- Job: hold the two long rails of a desktop machine's base at their distance, near mid-length.
- Datum: the rails' underside, and the plane midway between them.
- The rails' inner faces stand at ±342 mm. Each offers one M5 screw, 12 mm above the underside, which reaches 13 mm past the face.
- A cloth frame passes overhead at 66 mm. The table lies 10 mm below the datum.
- Load: a carriage that reverses above pushes the rails sideways with up to 26 N, either way.
- Indoors, with lint; visible from above.
- 500 a year.

The tie must be exactly 684 mm long, with square ends and a central M5 thread in each. The load is tiny: 26 N on more than 140 mm² of section is under 0.2 N/mm². So the screws and the end faces set the size, not strength.

I extrude it in 6063-T6 as a 20 mm square tube with 2 mm walls. A 9 mm screw port with a 4.2 mm core runs down the middle, held by a 3 mm web from wall to wall. The core is already the tapping size, so each bar is only sawn and tapped 16 mm deep at both ends; the screws use 13 mm of that. A solid bar would need drilling and would weigh more.

The square end gives the rail a broad face to clamp against. At 20 mm high the tie spans 2 to 22 mm above the datum, well under the cloth frame. A shallow flute, 6 mm wide, runs along the top.

The part in CadQuery (millimetres):

```python
"""Middle tie. The origin is the middle of its axis, 12 mm above the rails' underside; x runs along it and z up."""

import cadquery as cq

PORT_BOSS, PORT_CORE = 9, 4.2  # M5 screw ports of the extrusions
PORT_THREAD = 16
RAIL_X = 342  # from the middle plane to each rail's inner face
MEMBER_WALL = 2
TIE_SIZE = 20

inner = TIE_SIZE / 2 - MEMBER_WALL

cavity = cq.Workplane("YZ").rect(2 * inner, 2 * inner).extrude(RAIL_X, both=True).edges("|X").fillet(1)
flute = cq.Workplane("YZ").center(0, TIE_SIZE / 2 - 0.3).rect(6, 0.6).extrude(RAIL_X, both=True)
web = cq.Workplane("YZ").rect(2 * inner, 3).extrude(RAIL_X, both=True)
boss = cq.Workplane("YZ").circle(PORT_BOSS / 2).extrude(RAIL_X, both=True)

tie = (
    cq.Workplane("YZ")
    .rect(TIE_SIZE, TIE_SIZE)
    .extrude(RAIL_X, both=True)
    .edges("|X")
    .fillet(1)
    .cut(cavity)
    .cut(flute)  # flute along the top
    .union(web)
    .union(boss)
)

# Screw port, threaded M5 from both ends
tie = tie.faces(">X").workplane(origin=(0, 0, 0)).hole(PORT_CORE)
for end in (">X", "<X"):
    tie = tie.faces(end).workplane(origin=(0, 0, 0)).hole(5, PORT_THREAD)

result = tie
```
